A hot-air shoe slides between roofing sheets, and a small wheel on an arm helps to carry it over the roof; this part holds the arm's 8 mm steel pin on the shoe. Take the pin's axis, which is horizontal and square to the travel, as datum. The shoe's top is 1.5 mm stainless sheet, lies 20.4 mm below the axis and rises forward at 3 degrees; its flat ends about 4 mm ahead of the pin. Behind, a hot duct leaves 19.7 mm of room from the axis in the plane of this part. The wheel may push up with 30 N, 91 mm ahead of the pin and 13 mm to the side of this part. Shoe and pin are joined to it permanently, and the shoe carries air at up to 650 °C. One per machine, 300 machines a year.

Stainless 304 sheet, 3 mm thick, can be welded to both shoe and pin and stands the heat. I keep the lug a flat plate on edge, so the laser cuts outline and hole together.

The foot can't reach further forward than the flat, so it runs from 13 mm behind the pin to 3 mm ahead, 16 mm in all, and its lower edge follows the 3 degree rise. Above it the plate swings forward again, which leaves 13 mm from the pin's centre to the front, rear and top edges: enough metal around an 8.1 mm hole, and still short of the duct.

At the foot, the wheel's 30 N bends the plate in its own plane by about 2.9 N m, or 22 MPa, and sideways by 0.4 N m, another 16 MPa. Together that is below 40 MPa, modest even for hot stainless. The upper corners are well rounded.

The part in CadQuery (millimetres):

```python
"""Shoe lug, drawn in its place on the machine: y runs forward, z up from the roof. The pin's axis lies along x at y = 155, z = 32."""

import cadquery as cq

THIN = 1.52
SHEET = 3.04

SOLE_Z = 0.5
SHOE_Y = (78, 197)
SHOE_RISE = 3
OUTLET = (96, 4)
SHOE_FLOOR = SOLE_Z + THIN
SHOE_TOP = cq.Location((0, SHOE_Y[0], SHOE_FLOOR + OUTLET[1]), (SHOE_RISE, 0, 0))
ARM_PIN = (155, 32)
ARM_X = -190
LUG_IN, LUG_EDGE = ARM_X + 2 * SHEET, 13  # the lug's edge, from the pin's centre

y, z = ARM_PIN
rear, front = (
    (SHOE_TOP * cq.Location((0, y - SHOE_Y[0] + k, THIN))).toTuple()[0][1:]
    for k in (-LUG_EDGE, 3)
)
lug = (
    cq.Workplane("YZ", origin=(LUG_IN - SHEET, 0, 0))
    .polyline([
        rear,
        front,
        (y + LUG_EDGE, z - 6),
        (y + LUG_EDGE, z + LUG_EDGE),
        (rear[0], z + LUG_EDGE),
    ])
    .close()
    .extrude(SHEET)
    .edges(cq.selectors.NearestToPointSelector((LUG_IN - SHEET / 2, y + LUG_EDGE, z - 6)))
    .fillet(10)
    .edges("|X and >Z")
    .fillet(12)
    .faces(">X")
    .workplane(origin=(LUG_IN, y, z))
    .hole(8.1)
)

result = lug
```
